Inside each cheek of a robot's wrist, a gear on one shaft drives an idler, which drives the same gear on a second shaft. Design that gear; four go into a robot, 2,000 a year.

Measure from the outer face of the shaft's end bearing.
- The bearing is a 6004. Its inner ring is 27 mm across at the face, and the gear may touch nothing else of it. The sleeve round it ends level with that face.
- The idler has 54 teeth of module 2.5, from 6 to 24 mm, with its axis 107.5 mm away.
- The shaft is 20 mm across, with a 6 x 6 x 22 key centred at 12 mm and a circlip groove that starts at 24 mm.
- The pocket round the gear has a radius of 54 mm, and its cover is at 30 mm.

The gear passes 16 N·m, 40 at peak, at up to 3,020 rpm either way, in oil.

The idler and the distance between axes leave one answer: 2 x 107.5 / 2.5 - 54 = 32 teeth, 85 mm over the tips and 11.5 mm clear of the pocket.

The teeth are 18 mm wide, as wide as the idler. At 40 N·m they carry 1 kN, about 60 MPa of bending, so wear matters more than strength. Hence 16MnCr5: turned, milled, broached, hobbed, case-hardened and smoothed in a vibrating bowl. The bore is ground afterwards, true for the shaft. Each tooth is thinned by 0.12 mm for backlash.

A 36 mm hub fills the 6 mm between bearing and teeth, and keeps the teeth off the sleeve. Its first millimetre is only 26.5 mm across, so it presses on the bearing's inner ring alone. The gear's other face is at 24 mm, where the circlip holds it.

The keyway runs right through, so it can be broached in one pass. Alone, though, it would all but cut through the hub's first millimetre: its corners lie 13.15 mm from the axis, and the metal there ends at 13.25 mm. That 0.1 mm skin would tear in broaching or crack once hardened, and drop chips beside the bearing. So before broaching, a gap 8 mm wide and 1 mm deep is milled through that first millimetre, over the keyway. The key starts 1 mm from the bearing, so it loses no grip, and the rest of the ring still bears.

The model, in build123d:

```python
"""Spur gear. z runs outward along the shaft; the outer face of the end bearing is at z = 190."""

import math
from collections import namedtuple
from types import SimpleNamespace as Sizes
from build123d import *

Round = namedtuple("Round", "outside inside grooves", defaults=((), ()))


def polar(r, degrees):
    return r * math.cos(math.radians(degrees)), r * math.sin(math.radians(degrees))


def steps(start, *lengths):
    """A stepped outline from z = start; each step is (diameter, z of its end)."""
    ends = [start, *(z for _, z in lengths)]
    return [(d, z) for k, (d, _) in enumerate(lengths) for z in ends[k:k + 2]]


LEAD_IN = 0.5
SMALL_KEY = Sizes(w=6, h=6, length=16, sunk=3.5)  # DIN 6885 A
SPUR = Sizes(module=2.5, teeth=32, idler=54, z=(196, 214), backlash=0.12)
SHAFT_BEARING = (20, 42, 12)
SLEEVE_SEAL = (20, 38, 7)
SLEEVE = Sizes(d=72, z=(72, 190), nose=56)
SLEEVE.shoulders, SLEEVE.seals = ((SLEEVE.z[0] + deep, SLEEVE.z[1] - deep) for deep in (SHAFT_BEARING[2], SHAFT_BEARING[2] + 2 + SLEEVE_SEAL[2]))


def spin(points, on=Plane.XY, mode=Mode.ADD):
    """Revolves an outline of (radius, height) about the normal of a plane."""
    with BuildSketch(Plane(on.origin, x_dir=on.x_dir, z_dir=-on.y_dir)) as outline:
        Polygon(*points, align=None)
    revolve(outline.sketch, Axis(on.origin, on.z_dir), mode=mode)


def chamfered(shape):
    """The closed outline of a turned piece as (radius, z), with a lead-in at each square outer corner."""
    inside = shape.inside or [(0, shape.outside[0][1]), (0, shape.outside[-1][1])]
    points = [Vector(d / 2, z) for d, z in (*shape.outside, *inside[::-1])]
    outline = []
    for a, p, b in zip(points[-1:] + points, points, points[1:] + points[:1]):
        u, v = (p - a).normalized(), (b - p).normalized()
        square = p.X > 0 and u.cross(v).Z > 0.99 and min((p - a).length, (b - p).length) > 2 * LEAD_IN
        outline += [p - u * LEAD_IN, p + v * LEAD_IN] if square else [p]
    return [(p.X, p.Y) for p in outline]


def keyway_top(d, key=SMALL_KEY):
    return round(d) / 2 + key.h - key.sunk + 0.3


def keyway(d, z0, z1, key=SMALL_KEY):
    with BuildSketch(Plane.XY.offset(z0)) as slot:
        Rectangle(keyway_top(d, key), key.w, align=(Align.MIN, Align.CENTER))
    extrude(slot.sketch, z1 - z0, mode=Mode.SUBTRACT)


def half_tooth(r, module, teeth, shift=0, backlash=0):
    """Half the angle, in degrees, that a 20 degree involute tooth covers at radius r."""
    pressure = math.radians(20)
    at_r = math.acos(min(module * teeth / 2 * math.cos(pressure) / r, 1))
    return math.degrees((math.pi / 2 + 2 * shift * math.tan(pressure) - backlash / module) / teeth + math.tan(pressure) - pressure - math.tan(at_r) + at_r)


def tip_diameter(module, teeth, shift=0):
    return module * (teeth + 2 + 2 * shift)


def cut_teeth(module, teeth, z0, z1, shift=0, backlash=SPUR.backlash, first=0.5):
    """Cuts the gaps of a spur gear; a tooth points along +x unless first is 0."""
    root, beyond = module * (teeth / 2 - 1.25 + shift), tip_diameter(module, teeth, shift) / 2 + 0.1
    start = max(root, module * teeth / 2 * math.cos(math.radians(20)))
    radii = [root] + [start + (beyond - start) * (k / 5) ** 1.5 for k in range(6)]
    right, left = ([Vector(*polar(r, side * (180 / teeth - half_tooth(r, module, teeth, shift, backlash))), z0) for r in radii] for side in (-1, 1))
    peak = Vector(beyond + module, 0, z0)
    edges = [Edge.make_three_point_arc(left[0], (root, 0, z0), right[0])]
    for flank in (right, left):
        edges += [Edge.make_line(*flank[:2])] if start > root else []
        edges += [Edge.make_spline(flank[1:]), Edge.make_line(flank[-1], peak)]
    gap = Solid.extrude(Face(Wire(edges)), (0, 0, z1 - z0))
    add([gap.rotate(Axis.Z, 360 * (k + first) / teeth) for k in range(teeth)], mode=Mode.SUBTRACT)


SPUR_BLANK = Round(steps(SLEEVE.z[1], (26.5, SLEEVE.z[1] + 1), (36, SPUR.z[0]), (tip_diameter(SPUR.module, SPUR.teeth), SPUR.z[1])), steps(SLEEVE.z[1], (20, SPUR.z[1])))

with BuildPart() as gear:
    spin(chamfered(SPUR_BLANK))
    cut_teeth(SPUR.module, SPUR.teeth, SPUR.z[0] - 1, SPUR.z[1] + 1)
    with Locations((0, 0, SLEEVE.z[1])):  # a gap in the hub's first millimetre, where the keyway would leave a thin skin
        Box(14, 8, 1, align=(Align.MIN, Align.CENTER, Align.MIN), mode=Mode.SUBTRACT)
    keyway(20, SLEEVE.z[1], SPUR.z[1])

result = gear.part
```
